A choke of about 0.17 kg has to be held against a flat metal ear inside an inverter, through transport knocks of 10 g, which makes 17 N in any direction. Taking the ear's face and the choke's middle as datum, the ferrite core is 40.6 mm wide, give or take 1%, and 38 mm high; on top of it lies a foam cushion of 36 × 16 mm, 3 mm thick, to be squeezed to 2 mm, and the ear has M4 threads 29 mm to either side for screws with 8 mm heads. A circuit board 56 mm from the ear limits the height, and 120,000 are wanted a year.

The core is brittle and varies in size, so the holder presses on it only through the cushion. It is a hat-shaped strap of 1 mm aluminium strip, 16 mm wide like the cushion. At this quantity it is pierced and parted from strip and formed on a multi-slide.

Inside it is 40 mm high, the core's 38 plus 2 for the squeezed foam, so the feet meeting the ear set the squeeze, whatever the screws' torque. The inside width of 42.6 mm leaves 1 mm a side, more than the core's variation.

Along the strip's width the saddle has no stop, and friction alone would have to hold the core there against the 17 N. At a friction of 0.3 on both its faces that takes a push of 17 / 0.6 = 28 N from the foam, which isn't proven. So the core is also glued to the ear, with a patch of silicone adhesive of at least 20 × 20 mm. That carries 17 / 400 = 0.04 N/mm², and such adhesive holds about 1. The saddle is screwed on while the adhesive is wet, so that the foam presses it to a thin film.

If the knock's 17 N acted at the middle of a hinged crown, it would give 17 × 43.6 / 4 = 185 N·mm, and 185 / 2.67 = 69 N/mm². The alloy yields at about 160; the foam's push comes on top, to be tested.

The feet have 4.5 mm holes 58 mm apart and end 6 mm beyond them. The 8 mm heads clear the bends by 1.7 mm.

The model, in OpenSCAD:

```openscad
// Choke saddle. Its feet are z = 0; through the cushion it presses the core on the ear.
// Along the strip's width it has no stop: there the adhesive between core and ear holds.

$fn = 96;
eps = 0.01;

CLEAR_M4 = 4.5;
BOARD_R = 3;

E40_LONG = 40.6;
E40_HIGH = 19;
TANK_CUSHION_SET = 2;
SADDLE_W = 16;
SADDLE_T = 1;
SADDLE_PLAY = 1;
SADDLE_SCREW_X = 29;
EAR_END = 6;

t = SADDLE_T;
foot = SADDLE_SCREW_X + EAR_END;
leg = E40_LONG / 2 + SADDLE_PLAY + t / 2;
top = 2 * E40_HIGH + TANK_CUSHION_SET + t / 2;
bend = t + t / 2;  // radius of the sheet's middle
margin = 10;       // of the section, beyond the feet

// The area under the sheet's middle, grown by d, with its bends.
module under(d) {
    offset(r = -(bend - d)) offset(delta = bend - d)
        offset(r = bend + d) offset(delta = -(bend + d)) {
            translate([-leg - d, -margin])
                square([2 * (leg + d), top + d + margin]);
            translate([-foot - margin, -margin])
                square([2 * (foot + margin), t / 2 + d + margin]);
        }
}

// The section of a sheet t thick.
module folded() {
    difference() {
        under(t / 2);
        under(-t / 2);
    }
}

// The saddle from above, with the feet's round corners and screw holes.
module plan() {
    difference() {
        offset(r = BOARD_R) offset(delta = -BOARD_R)
            square([2 * foot, SADDLE_W], center = true);
        for (x = [-SADDLE_SCREW_X, SADDLE_SCREW_X])
            translate([x, 0]) circle(d = CLEAR_M4);
    }
}

intersection() {
    rotate([90, 0, 0])
        linear_extrude(SADDLE_W + 2 * eps, center = true) folded();
    translate([0, 0, -eps])
        linear_extrude(top + t + eps) plan();
}
```
